- Ties one side of a protective hoop to the frame of a tracked carrier. All places are (rearward, up) from the front bolt.
- Frame: four M12 bolts at 0, 140, 280 and 415, in line.
- Hoop: 60 mm tube lying against the outer face. Its centre line runs (-85, 28), (-2, 205), (420, 288), (420, 700), with bends of 120 radius.
- A 110 mm square beam, centred at (25, -92), sticks out through this plane.
- It also holds a hood latch's M8 pin at (344, 376), three M5 screws of a guard at (155, 198), (415, 78) and (415, 213), and a radiator stay, 44 high, at (440, 424).
- Load: machine rolled onto its hoop, 7.4 kN down the rear leg.
- Outdoors. 300 a year.

Hoop, latch, guard and radiator stay all meet in one plane, so a single flat plate serves them all, and the same plate fits left and right. It is laser cut from 8 mm S235 and welded to the tube.

The upper edge follows the hoop, which gives a long weld. At the rear a strip climbs beside the upright leg to the radiator stay, and a 24 mm finger reaches forward from it to the latch pin. Pin and guard screws have threads in the plate itself, so they need no nuts. A notch in the lower edge clears the square beam by 5 mm.

The rolled-over load acts 211 mm behind the middle of the bolts. The rear bolt takes 1.85 kN direct and 3.36 kN from the moment, 5.2 kN in all, which is light work for an M12. A four-sided window and a spoked roundel are cut through the plate.

The model, in FreeCAD:

```python
"""Gusset. x runs to the rear and z up; the front bolt is at x = 320, z = 412, and y = 0 is the middle of the plate."""

import math
import FreeCAD as App
import Part
from FreeCAD import Vector

CLEAR = {3: 3.4, 4: 4.5, 5: 5.5, 6: 6.6, 8: 9, 10: 11, 12: 13.5, 16: 17.5, 20: 21}  # clearance holes
GUIDES = (-430, 345)
HOOD_TAPER, HOOD_DRAFT = 1.7, 4
LATCH, LATCH_GRIP, CAM_T = (665, 820), 22, 4
LATCH_PIN = (-2, -30)  # from the spindle: past centre, so that a pull on the hood turns the hook against its stop
HOOP_R = 120
HOOP_LINE = [(235, 440), (318, 617), (740, 700), (740, 1112)]
FAN_GUARD_SCREWS = ((475, 610), (735, 490), (735, 625))
GUSSET_T, GUSSET_BOLTS, ROUNDEL = 8, [(x, 412) for x in (320, 460, 600, 735)], (631, 555)
Y_AXIS = Vector(0, 1, 0)


def xz(spot, y=0):
    return Vector(spot[0], y, spot[1])


def contour(*corners):
    """A plate with a polygon as its outline; the third number rounds that corner."""
    arcs = []
    for before, corner, after in zip(corners[-1:] + corners[:-1], corners, corners[1:] + corners[:1]):
        tip, r = xz(corner, -GUSSET_T / 2), corner[2]
        back = (xz(before, -GUSSET_T / 2) - tip).normalize()
        ahead = (xz(after, -GUSSET_T / 2) - tip).normalize()
        half = back.getAngle(ahead) / 2
        reach = r / math.tan(half)
        middle = tip + (back + ahead).normalize() * (r / math.sin(half) - r)
        arcs.append(Part.Arc(tip + back * reach, middle, tip + ahead * reach))
    edges = []
    for arc, following in zip(arcs, arcs[1:] + arcs[:1]):
        edges += [arc.toShape(), Part.LineSegment(arc.EndPoint, following.StartPoint).toShape()]
    return Part.Face(Part.Wire(edges)).extrude(Vector(0, GUSSET_T, 0))


def disc(r, spot):
    return Part.makeCylinder(r, GUSSET_T, xz(spot, -GUSSET_T / 2), Y_AXIS)


def holes(d, *spots):
    return [disc(d / 2, spot) for spot in spots]


# square to the hood's right side, facing out
flank = Vector(-math.tan(math.radians(HOOD_TAPER)), 1, math.tan(math.radians(HOOD_DRAFT))).normalize()
cam = xz(LATCH) - flank * (LATCH_GRIP + 0.1 + CAM_T / 2)
KEEPER = (cam.x + LATCH_PIN[0], cam.z + LATCH_PIN[1])

guide, (x, z) = GUIDES[1], KEEPER
ear = [(703, z + 12, 6), (x - 13, z + 12, 11), (x - 13, z - 12, 11), (703, z - 12, 6)]  # for the pin of the hood latch

# the openings of the roundel, made with a spoke along x and then turned to put that spoke upright
spokes = []
for angle in (0, 60, 120):
    spoke = Part.makeBox(150, GUSSET_T, 12, xz(ROUNDEL) - Vector(75, GUSSET_T / 2, 6))
    spoke.rotate(xz(ROUNDEL), Y_AXIS, angle)
    spokes.append(spoke)
roundel = disc(70, ROUNDEL).cut(disc(58, ROUNDEL)).fuse(disc(48, ROUNDEL))
roundel = roundel.cut(spokes + [disc(18, ROUNDEL)])
roundel.rotate(xz(ROUNDEL), Y_AXIS, 90)

plate = contour((225, 340, 10), (guide - 60, 340, 5), (guide - 60, 380, 8), (guide + 60, 380, 8), (guide + 60, 340, 5), (490, 340, 20), (530, 368, 20), (765, 368, 10),
                (765, 865, 10), (703, 865, 8), *ear, (703, 740, 40), (640, 682, 40), (*HOOP_LINE[1], HOOP_R), (225, 420, 10))
plate = plate.cut(holes(8, KEEPER))
plate = plate.cut(contour((305, 485, 10), (445, 485, 10), (418, 596, 10), (350, 582, 20)))
plate = plate.cut(roundel)
plate = plate.cut(holes(CLEAR[12], *GUSSET_BOLTS))
plate = plate.cut(holes(5, *FAN_GUARD_SCREWS))

result = plate
Part.show(result)
```
